Inside a composting toilet, a drum turns on a 100 mm journal, 27 mm long, and this part carries its front end: about 200 N. Sizes are from the drum's axis and the journal's end. The tank's front wall is 22 mm ahead at its rim, 10 mm below the axis, and 18 mm at 194 mm below, where two screws, 65 mm either side, also hold a step's hanger outside and can bring 1,500 N between them. On the journal's end sits a 5 mm spacer, 10 mm across, under a 24 mm washer, to locate the drum endwise. A flat spring strip, 40 mm high, is rooted 106 mm left and 179 mm below. It pushes left with 1,000 N, leaning 12 degrees toward the tank. A 7 mm stem slides through 10 mm left and 190 mm below. A drawer passes 219 mm below. It's damp in there; 3,000 a year.

One moulding can hold the bearing, the spring strip and the stem in fixed relation, so I make it in ABS: a 3.5 mm plate with 2.4 mm ribs, 10 mm high.

The bearing is a hub 22 mm long with a bore of about 102 mm, loose enough for a dirty, slow journal. The plate closes its front but for a 14 mm hole. The spacer passes through the hole and the washer doesn't, so the drum has 5 − 3.5 = 1.5 mm of float.

Four bosses reach forward to the tank and are cut to its slope. The lower two take the hanger's screws.

The strip's lean turns its 1,000 N into about 208 N toward the tank. The two bosses at its root therefore stop only 0.4 mm short of the tank's wall and bear on it under load, so the plate need not take that push alone.

The model, in CadQuery:

```python
"""Front bearing wall.

Seen from the front, x runs right, y backward and z up.
The drum's axis is at x = 0, z = 437, and the journal's end at y = 39.
"""

import math
import cadquery as cq


def tan(a):
    return math.tan(math.radians(a))


WALL = 5
DRAFT = 1.25
PLAN_Z = 430  # the height at which the plan sizes hold
FRONT = 12
SMALL_PILOT = 3.3
LARGE_PILOT = 3.8
DRUM_Z = 437
DRUM_FRONT = 66
JOURNAL_D = 100
JOURNAL_L = 27
FRONT_PLAY = 1
END_PLAY = 1
PLATE_T = 3.5
HUB_L = 22
BOSS_H = 10
RIB_T = 2.4
FRONT_WALL_Y = DRUM_FRONT - JOURNAL_L - END_PLAY - PLATE_T
FRONT_WALL_X, FRONT_WALL_Z, FIX_X, FIX_Z = 116, (228, 430), 65, (243, 415)
PAWL_SCREWS, PAWL_BOSS_PLAY = [(-106, 245), (-106, 271)], 0.4
KNOB_X = -10
KNOB_Z = 247
STEM_D = 7
HANGER_Y = 13
FORWARD, BACKWARD = (0, -1, 0), (0, 1, 0)


def drafted(z):
    return (PLAN_Z - z) * tan(DRAFT)


HANGER_SEATS = [(s * FIX_X, HANGER_Y, FIX_Z[0]) for s in (1, -1)]
SUNK_SEATS = [(s * FIX_X, FRONT + drafted(FIX_Z[1]) + 0.2, FIX_Z[1]) for s in (1, -1)]


def bosses(seats, d, height, way=FORWARD):
    """Round bosses with draft, standing on their seats."""
    cones = [
        cq.Solid.makeCone(d / 2, d / 2 - height * tan(0.6), height, cq.Vector(*at), cq.Vector(*way))
        for at in seats
    ]
    return cq.Workplane(obj=cq.Compound.makeCompound(cones))


def cored(seats, d, depth, way=BACKWARD):
    """Moulded holes with draft, d across at half their depth."""
    return bosses(seats, d + depth * tan(0.6), depth, way)


def plan(half, z0, z1, low_r, high_r):
    """A sketch from z0 to z1 with round corners."""
    return (
        cq.Sketch()
        .push([((z0 + z1) / 2, 0)])
        .rect(z1 - z0, 2 * half)
        .reset()
        .vertices("<X")
        .fillet(low_r)
        .reset()
        .vertices(">X")
        .fillet(high_r)
        .reset()
    )


y0, y1 = FRONT_WALL_Y, FRONT_WALL_Y + PLATE_T
fixes = [(s * FIX_X, z) for s in (1, -1) for z in FIX_Z]

# the plate, with a round head ahead of the drum's journal
head_r = JOURNAL_D / 2 + 8
head = cq.Solid.makeCone(
    head_r, head_r - PLATE_T * tan(1), PLATE_T, cq.Vector(0, y0, DRUM_Z), cq.Vector(*BACKWARD)
)
wall = (
    cq.Workplane("ZX", origin=(0, y0, 0))
    .placeSketch(plan(FRONT_WALL_X, *FRONT_WALL_Z, 8, 40))
    .extrude(PLATE_T, taper=1)
    .union(cq.Workplane(obj=head))
)

# ribs between the fixing bosses
front = cq.Workplane("XZ", origin=(0, y0, 0))
uprights = (
    front.pushPoints([(s * FIX_X, sum(FIX_Z) / 2) for s in (1, -1)])
    .rect(RIB_T, FIX_Z[1] - FIX_Z[0])
    .extrude(BOSS_H, taper=1)
)
wall = wall.union(uprights)
for z in (300, 360, FIX_Z[1]):
    wall = wall.union(front.center(0, z).rect(2 * FIX_X, RIB_T).extrude(BOSS_H, taper=1))

# fixing bosses, trimmed to the drafted inside of the front
wall = wall.union(bosses([(x, y0, z) for x, z in fixes], 11, 22))
trim = (
    cq.Workplane("YZ")
    .polyline([
        (0, 200),
        (FRONT + WALL + drafted(200), 200),
        (FRONT + WALL + drafted(520), 520),
        (0, 520),
    ])
    .close()
    .extrude(150, both=True)
)
wall = wall.cut(trim)

# the hub around the journal
wall = (
    wall.union(bosses([(0, y1, DRUM_Z)], JOURNAL_D + 10, HUB_L, BACKWARD))
    .cut(bosses([(0, y1 + HUB_L, DRUM_Z)], JOURNAL_D + 2 * FRONT_PLAY + 0.4, HUB_L))
    .cut(cored([(0, y1, DRUM_Z)], 14, PLATE_T, FORWARD))
)

backed = [(x, z, y0 - FRONT - WALL - drafted(z) - PAWL_BOSS_PLAY, 9.5, SMALL_PILOT) for x, z in PAWL_SCREWS]  # under load the pawl's bosses bear on the tank
for x, z, high, outside, bore in (*backed, (KNOB_X, KNOB_Z, BOSS_H, STEM_D + 6, STEM_D + 0.5)):
    wall = wall.union(bosses([(x, y0, z)], outside, high))
    wall = wall.cut(cored([(x, y0 - high, z)], bore, high + PLATE_T))

wall = wall.cut(cored(HANGER_SEATS, LARGE_PILOT, y1 - HANGER_Y))
wall = wall.cut(cored(SUNK_SEATS, 3.1, y0 - FRONT))

result = wall
```
